A toy's track drive needs a gear wheel that lets go when a child forces the track. It sits on the hub of a pinion: 5.2 mm across, 3.2 long, with twelve V-notches 0.25 deep whose flanks rise at 42 degrees. The wheel must drive that hub in both directions. From the hub's inner end, the pinion's larger teeth begin at 3.2 mm and hold the wheel on; on the other side a fixed rib crosses the axis 0.1 mm beyond the hub's end, and the wheel's face rubs along it. A 12-tooth pinion, module 0.5, profile shift +0.3, drives the wheel at 10.5 mm centres for a 2.5:1 reduction. Motor stall brings 21 mN m to the wheel, which it should pass on; it must slip before 30. It is lightly greased and used indoors. We need 100,000 a year.

Springs, bearing and teeth can all be one acetal injection moulding, 3 mm thick, so no separate spring has to be fitted.

The rim has 30 teeth, shifted -0.3 to suit the driver. Two pads, 3.2 mm wide, ride on the hub with 0.05 mm of radial play. Between them two pawls, 0.9 mm thick, reach in from the rim, each with a V-tooth that sits in a notch. To slip, a tooth lifts 0.2 mm. On a 4.4 mm arm that takes 3 × 2700 × 0.18 × 0.2 / 4.4³ = 3.4 N. The 42 degree flanks with friction of 0.2 turn this into 4.6 N, so two teeth at 2.4 mm radius hold about 22 mN m. That is only just over stall, so the slip torque must be tested.

The face that rubs on the rib has a pocket, 2 mm across and 0.6 deep, for the mould gate, so that its stub can't catch.

The part in CadQuery (millimetres):

```python
"""Clutch wheel. It rides on the pinion's hub by two pads, and drives it by two sprung pawls. They slip at 22 N mm, just over the motor's stall, when a track is forced."""

import math
import cadquery as cq

PLAY = 0.1  # between the hub and the pads, on the diameter
DRAFT = 0.6
GEAR_MODULE = 0.5
GEAR_SHIFT = 0.3
WHEEL_TEETH = 30
CLUTCH_WHEEL_W = 3
CLUTCH_HUB_D = 5.2
CLUTCH_DEPTH = 0.25
PAWL_T = 0.9
GATE_POCKET = (5, 2, 0.6)  # in the clutch wheel's face, which runs on a rib: from the axis, across, deep


def vee(foot, depth):
    """The section of a click tooth or its notch, which points along +x: it stands depth beyond the radius foot, with flanks at 42 degrees."""
    flat, sunk = 0.04, 0.15
    half = flat + (depth + sunk) / math.tan(math.radians(42))
    points = [(foot - sunk, -half), (foot + depth, -flat), (foot + depth, flat), (foot - sunk, half)]
    return cq.Workplane("XY").polyline(points).close()


def teeth(module, count, shift=0, backlash=0.06, addendum=1, gap_first=False):
    """A 20 degree involute outline with rounded roots, and a tooth, or a gap, on +x."""
    pitch_r, angle = module * count / 2, math.radians(20)
    base_r, tip_r, root_r = pitch_r * math.cos(angle), pitch_r + module * (shift + addendum), pitch_r + module * (shift - 1.25)

    def half_tooth(r):
        roll = math.acos(min(base_r / r, 1))
        thickness = module * (math.pi / 2 + 2 * shift * math.tan(angle)) - backlash
        return thickness / 2 / pitch_r + math.tan(angle) - angle - math.tan(roll) + roll

    start = max(base_r, root_r + 0.4 * module)
    flank = [(r, half_tooth(r)) for r in (start + (tip_r - start) * k / 2 for k in range(3))]
    flare = min(0.26 * module / root_r, 0.8 * (math.pi / count - flank[0][1]))
    side = [(root_r, flank[0][1] + flare), (root_r + 0.35 * (start - root_r), flank[0][1] + 0.3 * flare), *flank]
    points = []
    for k in range(count):
        middle = 2 * math.pi * (k + 0.5 * gap_first) / count
        tooth = [(r, middle - half) for r, half in side] + [(r, middle + half) for r, half in reversed(side)]
        points.append([(r * math.cos(a), r * math.sin(a)) for r, a in tooth])
    sketch = cq.Workplane("XY").moveTo(*points[0][0])
    for k, tooth in enumerate(points):
        if k:
            sketch = sketch.lineTo(*tooth[0])
        sketch = (
            sketch.threePointArc(tooth[1], tooth[2])
            .threePointArc(tooth[3], tooth[4])
            .lineTo(*tooth[5])
            .threePointArc(tooth[6], tooth[7])
            .threePointArc(tooth[8], tooth[9])
        )
    return sketch.close()


window, seat = 5.4, CLUTCH_HUB_D / 2 + PLAY / 2

opening = (
    cq.Workplane("XY")
    .circle(window)
    .extrude(CLUTCH_WHEEL_W)
    .cut(cq.Workplane("XY").rect(3 * window, 3.2).extrude(CLUTCH_WHEEL_W))
    .union(cq.Workplane("XY").circle(seat).extrude(CLUTCH_WHEEL_W))
)
for side in (1, -1):
    pawl = (
        cq.Workplane("XY")
        .box(2 * window, PAWL_T, CLUTCH_WHEEL_W, centered=(False, True, False))
        .translate((0.8 - 2 * window, side * (seat + PAWL_T / 2), 0))
    )
    click = vee(-seat, CLUTCH_DEPTH).extrude(CLUTCH_WHEEL_W).rotate((0, 0, 0), (0, 0, 1), -90 * side)
    opening = opening.cut(pawl.union(click))

pocket = (
    cq.Workplane("XY", origin=(-GATE_POCKET[0], 0, 0))
    .circle(GATE_POCKET[1] / 2)
    .extrude(GATE_POCKET[2], taper=DRAFT)
)

result = (
    teeth(GEAR_MODULE, WHEEL_TEETH, -GEAR_SHIFT, gap_first=True)
    .extrude(CLUTCH_WHEEL_W)
    .cut(opening)
    .cut(pocket)
)
```
